A grease pump's control box hangs on two level bars between a pair of steel uprights. Both bars are the same part; with 300 pumps a year that makes 600.

Dimensions run from the midline between the uprights.

- **Uprights:** outer faces at ±134 mm. Each turns a 4 mm thick edge to the front, and the bar lies across these two edges.
- **Box:** 250 wide, 300 high and 150 deep, about 7.5 kg. Its back lies flat against the bar's front. Two M6 bolts go through at ±80 mm, with nuts behind the bar. The box is folded sheet with 7 mm holes. The two bars' bolt rows are 258 mm apart, and the upper row is 15 mm below the uprights' tops.

The box's weight pulls the upper bar forward: 73.6 N × 75 / 258 = 21 N. The hall is dusty and unheated.

With only 21 N pulling forward, a plain flat bar will do: S235, 30 x 5, sawn to length, drilled, welded to the uprights and painted with the frame.

The length is 264, not the full 268. Each end then stops halfway across the upright's 4 mm edge, and the 2 mm step that remains gives the weld bead a corner to lie in.

The 30 mm width puts the upper bar's top edge level with the uprights' tops, since its bolts lie 15 below them. The front stays flat, so the box's back bears on it directly.

The holes are 7 for M6. The bars are welded on and the box is folded, so their holes won't line up exactly. With 7 in both parts, they may be 1 mm out.

Each bolt pulls about 10.5 N, 51 from the upright. That is 0.54 N m, or about 6 MPa across the hole.

The part in OpenSCAD (millimetres):

```openscad
// Cross bar.

$fn = 96;

M6_HOLE = 7;  // the coarse clearance, for welded and folded work
ANGLE_T = 4;
STAND_W = 268;
// cross bars behind the box
BAR_L = STAND_W - ANGLE_T;
BAR_W = 30;
BAR_T = 5;
BOX_BOLTS = [160, 258];

eps = 0.1;

difference() {
    translate([-BAR_L / 2, -BAR_W / 2, -BAR_T])
        cube([BAR_L, BAR_W, BAR_T]);
    for (x = [-BOX_BOLTS[0] / 2, BOX_BOLTS[0] / 2])
        translate([x, 0, -BAR_T - eps])
            cylinder(d = M6_HOLE, h = BAR_T + 2 * eps);
}
```
